Two lift rotors hang on a boom under each wing of our drone, and the wing is foam. We need the piece inside it that passes the boom's load to the wing's two carbon sleeves.

Datum: the leading edge at the wing's root, and the wing's flat underside. The sleeves cross at right angles: 14 mm diameter at 70 mm aft and 15 mm up, and 12 mm diameter at 210 mm aft and 9 mm up. The boom lies against the underside, held by two M4 screws from below at 86 and 235 mm aft. There is no access from above once the wing is closed. Each rotor lifts up to 34 N, one 238 mm ahead of the datum and one 511 mm behind it, and sometimes only one pulls. The aileron servo's lead and, in the left wing, the airspeed sensor's cross between 108 and 140 mm aft. The wing is 28 mm deep at 37 mm aft, 33 mm at 90 and 16 mm at 243; leave 3 mm of foam on top. Make 1,000 a year, two per aircraft.

With only the front rotor pulling, the boom levers on its screws: 34 N x 473 / 149 pushes up with 108 N at the front one, and about 74 N pulls down at the rear. A rib standing on edge carries this straight to the sleeves.

It is injection-moulded in PA6-GF30, 6 mm thick, from 37 to 243 mm aft. Its height follows the wing, up to 25 mm at the main sleeve. The sleeves pass through holes with 0.1 mm of glue gap all round.

At each screw a 10 mm boss widens the seat. Above its 3 mm floor, a window 7.2 mm wide holds an M4 lock nut by its flats, so the screw can be tightened from below with the wing closed. Five rounded openings and a small round hole save mass, and the opening at the lead channel is 32 x 16 mm. The mould parts in the rib's middle plane, and two pins form the screw holes.

The part in CadQuery (millimetres):

```python
"""Hardpoint. Rib that carries the boom on the sleeves of both spars. y runs aft from the leading edge at the wing's root, and the wing's flat underside lies at z = 130."""

import cadquery as cq

GLUE = 0.1
WING_Z = 130
MAIN_SPAR, REAR_SPAR = (70, 145, 12, 900), (210, 139, 10, 700)  # y, z, diameter, length
SLEEVE_WALL = 1
CHANNEL_Y = (108, 140)
NUT_FLOOR = 3
BOOM_SCREWS = (86, 235)
HARDPOINT_Y, HARDPOINT_T, HARDPOINT_BOSS, NUT_WINDOW = (37, 243), 6, 10, (7.2, 6.6)
BOOM_HOLE_D = 4.3

front, rear = HARDPOINT_Y
rib = (
    cq.Workplane("YZ")
    .polyline([
        (front, WING_Z),
        (rear, WING_Z),
        (rear, 143),
        (REAR_SPAR[0] + 4, 148),
        (MAIN_SPAR[0] + 28, 155),
        (MAIN_SPAR[0] - 12, 155),
        (front, 146),
    ])
    .close()
    .extrude(HARDPOINT_T / 2, both=True)
    .edges("|X and (not <Z)")
    .fillet(3)
)

for y, z, d, _ in (MAIN_SPAR, REAR_SPAR):
    rib = rib.cut(
        cq.Workplane("YZ", origin=(0, y, z))
        .circle(d / 2 + SLEEVE_WALL + GLUE)
        .extrude(HARDPOINT_T, both=True)
    )

for y, length, high in ((50, 16, 12), (99, 10, 17), (sum(CHANNEL_Y) / 2, 32, 16), (158, 28, 14), (187, 22, 12)):
    rib = rib.cut(
        cq.Workplane("YZ", origin=(0, y, WING_Z + 3 + high / 2))
        .rect(length, high)
        .extrude(HARDPOINT_T, both=True)
        .edges("|X")
        .fillet(3)
    )  # lightening, and the way of the leads

rib = rib.cut(cq.Workplane("YZ", origin=(0, 223, 137)).circle(3).extrude(HARDPOINT_T, both=True))

for y in BOOM_SCREWS:
    base = cq.Workplane("XY", origin=(0, y, WING_Z))
    rib = rib.union(base.circle(HARDPOINT_BOSS / 2).extrude(NUT_FLOOR))
    rib = rib.cut(base.circle(BOOM_HOLE_D / 2).extrude(NUT_FLOOR))
    rib = rib.cut(
        cq.Workplane("XY", origin=(0, y, WING_Z + NUT_FLOOR))
        .rect(HARDPOINT_BOSS, NUT_WINDOW[0])
        .extrude(NUT_WINDOW[1])
    )  # holds a lock nut by its flats

result = rib
```
